A clamp plate rides up and down on two polished steel posts. On this post it also turns, hanging from it alone when swung aside.
- Post: 21.8 mm across. A groove for the locking stud, 13 mm high, starts 12 mm below its top. When the plate is raised to swing, the post's top, with a 1 mm chamfer, is 4 mm below the collar's. The plate leaves the other, shorter post 7 mm before that.
- The bush is pressed into an aluminium collar with a 25 mm bore, 45 mm high. Below that is the 5 mm plate with a 25.5 mm hole. At least 80 mm is free under the plate.
- An 8 mm locking stud must reach the post, 22.5 mm below the collar's top. It pushes the post against the far side of the bore with 940 N.
- Users often lift the plate by the middle of its front edge, 87 mm from the line of the posts and 195 mm from this post. It must not jam.
- Swung free, the plate's far end, 372 mm away, may drop 1.5 mm at most through play here.
- No grease near samples; wiped with ethanol.
- 1,200 a year.

Running dry on steel points to acetal, with a friction of 0.15 to 0.2. It is turned, bore and outside in one chucking.

Length decides both hard requirements. Lifted 87 mm off its axis, a sleeve jams once friction exceeds its length over twice that distance. At 100 mm the limit is 100 / 174 = 0.57, well above acetal's. While the sleeve's top crosses the post's groove, only 85.5 mm guide it, and the limit is 85.5 / 174 = 0.49, still above. But over the last 7 mm the plate is off the other post, and the hand pulls 195 mm from this one. At the top 94 mm guide the sleeve, and the limit is 94 / 390 = 0.24, still above acetal's 0.2. When the plate hangs free, the post's end and the chamfers leave 100 - 4 - 1 - 1 = 94 mm. The play is 0.22 mm in the collar and 0.3 mm at the bottom, 0.26 mm on average, so the far end drops 0.26 x 372 / 94 = 1.0 mm, within the 1.5 mm limit. A 62 mm sleeve would have only 56 mm to guide it at the top of the lift: it could jam there, with a limit of 56 / 390 = 0.14, and the far end would drop 0.26 x 372 / 56 = 1.7 mm. A 22.0 mm bore would bring that drop to 1.1 mm, but wouldn't stop the jamming. The sleeve is flush with the collar's top and stands 50 mm below the plate, where 80 mm is free.

The outside is 25.08 mm for the press fit. The bore is drawn at 22.1 mm. Pressing closes it by about 0.08 mm in the collar, to leave about 0.2 mm on the post; the 55 mm below are not squeezed and keep 0.3 mm.

A 9 mm cross hole lets the stud through without touching. The wall opposite takes its thrust, about 1 MPa over the collar's height. A 1 mm chamfer at the bottom leads the sleeve onto the post.

The model, in CadQuery:

```python
"""Long sleeve, standing on z = 0. Its top, at z = 100, is flush with the collar's."""

import cadquery as cq

POST_D = 21.8
COLLAR_H = 45
COLLAR_BORE = 25
SLEEVE_D, SLEEVE_BORE = COLLAR_BORE + 0.08, POST_D + 0.3  # pressed in, it leaves 0.2 of play in the collar and 0.3 below
LONG_SLEEVE = 100  # keeps the plate from jamming and drooping when it is on this post alone
STUD_D = 8
CLEAR = {3: 3.4, 4: 4.5, 5: 5.5, 6: 6.6, 8: 9}


def turned(outline):
    """A round body from its (r, z) outline."""
    return cq.Workplane("XZ").polyline(outline).close().revolve(360, (0, 0, 0), (0, 1, 0))


length = LONG_SLEEVE

outer, bore = SLEEVE_D / 2, SLEEVE_BORE / 2
bush = turned([(bore + 1, 0), (outer, 0), (outer, length - 0.5), (outer - 0.5, length), (bore + 0.5, length), (bore, length - 0.5), (bore, 1)])
stud_hole = (
    cq.Workplane("YZ", origin=(0, 0, length - COLLAR_H / 2))
    .circle(CLEAR[STUD_D] / 2)
    .extrude(SLEEVE_D)
)

result = bush.cut(stud_hole)
```
